- Lid of a robot's forearm. Connectors lie behind it, and fitters must reach them with the wrist still mounted.
- Datum: elbow axis, x toward the wrist axis at x = 295.
- The forearm's face is 112 wide at x = −46, 108 at x = 0 and 72 from x = 230 on. Its opening ends at x = 252. The 7 mm rim may be threaded anywhere.
- A hose fitting sits on the elbow axis: a 39 mm collar points outward, its 50 mm square flange lies behind the lid, with M3 threads at (±20, ±20). The lid swings out about this axis.
- On the wrist, a 4 mm pin swings at 37 mm radius and reaches within 0.5 mm of the forearm's face.
- Two motors stick out behind the forearm, 27.5 either side of its centre line. Their screwed-on caps, 54 across, start at x = −46.3 and reach 2 mm beyond the face.
- The column passes 6 mm from that face, the wrist's saddle 5 mm.
- No load but handling. 150 a year.

Both ends are tight. The rear edge is flush with the forearm's and 0.3 short of the motors' caps, which reach into the lid's plane. Half a degree of swing would bring that edge against one of them, so the caps come off before the lid is swung. At the free end the pin sweeps a 39 mm radius about the wrist, so on the centre line it comes to x = 256, in the lid's own plane. The opening runs to 252. I end the lid on an arc of 255.5 about the elbow: it overlaps the opening by 3.5 on the centre line, and by about 2.4 near the corners, and misses the pin by 0.5. Because the arc is centred on the elbow, that end keeps its distance from the wrist while the lid swings out.

The rest follows the forearm's outline. Flat 5052 sheet, 2 mm thick, is laser-cut and painted; no tool is needed. With 1.65 mm button heads it stands 3.65 proud, which leaves 2.35 to the column and 1.35 to the saddle.

Fourteen M3 screws hold it, those along the sides 42 apart and 3.6 in from the edge, in the middle of the rim. A 42 hole clears the hose's collar, and four more screws hold the fitting.

The model, in OpenSCAD:

```openscad
// Forearm plate. With the caps off it swings out about the hose's fitting, so that the wrist's plugs are reached with the wrist on.

$fn = 96;

FORE_L = 295;
CLEAR_3 = 3.4;
SMALL_SIDE = 38;
PLATE_T = 2;
FORE_HALVES = [[-46, 56], [0, 54], [230, 36]];
FORE_REAR = FORE_HALVES[0][0];
FORE_SCREW_X = -1;
FORE_SCREW_PITCH = 42;
FORE_SCREW_N = 6;
FORE_SCREW_EDGE = 3.6;
FORE_PLATE_END = 255.5;
MOTOR_Z = 27.5;
COLLAR_D = 39;
COLLAR_SCREW = 20;
eps = 0.01;

function fore_half(x) = lookup(x, FORE_HALVES);

// Tapered sides, cut off at end.
module fore_outline(end) {
    side = concat(FORE_HALVES, [[end, fore_half(end)]]);
    polygon(concat(
        [for (c = side) [c[0], -c[1]]],
        [for (i = [len(side) - 1 : -1 : 0]) side[i]]
    ));
}

fore_screws = concat(
    [for (k = [0 : FORE_SCREW_N - 1], s = [1, -1])
        let (x = FORE_SCREW_X + k * FORE_SCREW_PITCH)
        [x, s * (fore_half(x) - FORE_SCREW_EDGE)]],
    [for (s = [1, -1])
        [FORE_REAR + FORE_SCREW_EDGE, s * (MOTOR_Z + SMALL_SIDE / 2 + 2)]]
);

COLLAR_SCREWS = [for (a = [1, -1], b = [1, -1]) [a * COLLAR_SCREW, b * COLLAR_SCREW]];

difference() {
    linear_extrude(PLATE_T)
        intersection() {
            fore_outline(end = FORE_L);
            circle(FORE_PLATE_END, $fn = 720);
        }

    for (p = concat(fore_screws, COLLAR_SCREWS))
        translate([p[0], p[1], -eps])
            cylinder(d = CLEAR_3, h = PLATE_T + 2 * eps);

    translate([0, 0, -eps])
        cylinder(d = COLLAR_D + 3, h = PLATE_T + 2 * eps, $fn = 192);
}
```
